A drone's motors run hot in hover and have to draw cooling air through themselves. We need a part that turns with the rotor and moves that air, 80,000 a year.

Datum: the top face of the motor's bell, z up.

- The bell is 108 mm across. Ten windows, 15 mm wide, lie on a radius of 41 mm and let air up from the windings.
- Four bosses, 11 mm across at the foot and 10.3 mm at the top, stand on the bell at x, y = ±19 mm, up to z = 10 mm.
- The shaft's head, 20 mm across, comes up through the middle.
- A flat plate is screwed down on the bosses at z = 10 mm and can clamp the part.
- Two M8 lock nuts, 13 mm across flats and 9.2 mm high, hang under that plate at x = ±42 mm. They are out of a spanner's reach and mustn't turn.
- Up to 3,080 rpm, either way round; dust and spray.

Air comes up through the bell's windows, so a centrifugal wheel above them can throw it outward and pull more after it. Twenty-four straight radial vanes, 1.2 mm thick, stand near the rim under a 2 mm roof. Being straight, they work in both directions, so one part serves all motors.

The rim reaches 128 mm, 10 mm beyond the bell on each side, and a thin skirt round it turns the air down past the bell. At 3,080 rpm the rim moves at 21 m/s; density times speed squared gives a hoop stress of only 0.6 MPa. Glass-filled nylon is ample.

No screws of its own are needed. The four bosses pass through holes in the roof and drive the wheel, and the plate above holds it down. Two hexagonal sockets hang from the roof round the lock nuts and stop them from turning, so each bolt can be undone from above with one key. The vanes and sockets taper, and the part draws straight off the mould.

CAD program (build123d, mm):

```python
"""Motor fan. Lies on the bell, keyed by its four bosses and held down by the plate screwed on them; its two sockets keep the lock nuts from turning. The bell's top face, the brief's z = 0, is at z = 90 here."""

from math import cos, radians, sin, tan
from build123d import *

CUT = Mode.SUBTRACT
SIDES = (1, -1)  # the two signs, for features that come in mirrored pairs
DRAFT = 1
COVE, RIB_COVE = 1.2, 0.6  # inside corners of the mouldings: between walls, and at the roots of ribs
BELL_TOP = 90
FAN_D, FAN_TOP, FAN_VANES, VANE_T = 128, 100, 24, 1.2
HUB_SCREWS = [(sx * 19, sy * 19) for sx in SIDES for sy in SIDES]
PIVOT_R = 42


def facing(point, direction, across=None):
    """A place at point whose z is direction, and whose x lies nearest to across."""
    z = Vector(direction).normalized()
    x = Vector(across or ((1, 0, 0) if abs(z.X) < 0.9 else (0, 1, 0)))
    return Plane(point, x - z * x.dot(z), z).location


def slope(length, angle=DRAFT):
    return length * tan(radians(angle))


def turned(profile, at=Location()):
    """A profile of (r, z) revolved about z; a third number rounds that corner."""
    with BuildPart() as feature:
        with BuildSketch(Plane.XZ) as section:
            Polygon(*[p[:2] for p in profile], align=None)
            for r, z, radius in (p for p in profile if len(p) == 3):
                fillet(section.vertices().sort_by_distance((r, z, 0))[0], radius)
        revolve(axis=Axis.Z)
    return at * feature.part


def post(d, z0, z1, at=Location(), draft=DRAFT):
    """A boss or core pin, d across at z0, that narrows toward z1."""
    return turned([(0, z0), (d / 2, z0), (d / 2 - slope(abs(z1 - z0), draft), z1), (0, z1)], at)


def posts(d, z0, z1, spots, draft=DRAFT):
    return [post(d, z0, z1, Pos(*p), draft) for p in spots]


def moved_in(corners, amounts):
    """The outline with each side, from corner k to the next, moved inward by its amount."""
    points = [Vector(*p) for p in corners]
    following = points[1:] + points[:1]
    turn = 1 if sum(a.cross(b).Z for a, b in zip(points, following)) > 0 else -1
    normals = [Vector(0, 0, turn).cross(b - a).normalized() for a, b in zip(points, following)]
    result = []
    for k, p in enumerate(points):
        m, n, a, b = normals[k - 1], normals[k], amounts[k - 1], amounts[k]
        result.append((p.X + (a * n.Y - b * m.Y) / m.cross(n).Z, p.Y + (b * m.X - a * n.X) / m.cross(n).Z))
    return result


def edges_at(body, z):
    """The edges that lie wholly at that level."""
    return body.edges().filter_by(lambda edge: all(abs((edge @ k).Z - z) < 0.001 for k in (0, 0.4, 1)))


def sharp_edges(body, least=40):
    """The edges where two faces meet at so many degrees or more."""
    normals = {}
    for face in body.faces():
        for edge in face.edges():
            normals.setdefault(edge, []).append(face.normal_at(edge @ 0.5))
    return ShapeList(edge for edge, pair in normals.items() if pair[0].get_angle(pair[-1]) > least)


def pad(corners, z0, z1, radius=0, draft=DRAFT, inset=0, at=Location(), shift=(0, 0), cove=0):
    """An outline with round corners, drawn from z0 to z1 with draft; draft and inset may be given side by side; cove rounds the edge at z1."""
    drafts, insets = ([v] * len(corners) if not isinstance(v, list) else v for v in (draft, inset))
    with BuildPart() as feature:
        for z, offset_by in ((z0, (0, 0)), (z1, shift)):
            with BuildSketch(Plane((*offset_by, z))) as section:
                Polygon(*moved_in(corners, [i + slope(abs(z - z0), d) for i, d in zip(insets, drafts)]), align=None)
                if radius:
                    fillet(section.vertices(), radius)
        loft(ruled=True)
        if cove:
            fillet(edges_at(feature, z1), cove)
    return at * feature.part


r, roof = FAN_D / 2, FAN_TOP - 2
eye, below = r - 14.5, BELL_TOP - 3
with BuildPart() as channel:  # between two vanes
    add(turned([(eye, below), (eye, roof), (r - 8, roof, 3), (r - 2, roof - 2, COVE), (r - 1.8, below)]))
    for s in SIDES:
        split(bisect_by=Plane(Rot(0, 0, s * 180 / FAN_VANES) * facing((0, -s * VANE_T / 2, BELL_TOP), (0, -s, -slope(1)))))
    fillet([edge for edge in sharp_edges(channel) - edges_at(channel, below) if (edge @ 0.5).X > eye + 1], RIB_COVE)
with BuildPart() as fan:
    add(turned([(11, roof), (eye + 0.1, roof), (eye + 0.3, BELL_TOP), (r - 4, BELL_TOP), (r - 2.8, BELL_TOP - 2), (r, BELL_TOP - 2),
                (r - 0.2, roof + 0.2), (r - 8, FAN_TOP), (11, FAN_TOP)]))
    with PolarLocations(0, FAN_VANES):
        add(channel.part, mode=CUT)
    socket = [(7.7 * cos(radians(a)), 7.7 * sin(radians(a))) for a in range(0, 360, 60)]
    add([pad(socket, roof, roof - 4, inset=-1.4, at=Pos(s * PIVOT_R, 0)) for s in SIDES])
    add([*posts(11, roof, FAN_TOP, HUB_SCREWS), *[pad(socket, FAN_TOP, roof - 4, draft=-DRAFT, at=Pos(s * PIVOT_R, 0)) for s in SIDES]], mode=CUT)

result = fan.part
```
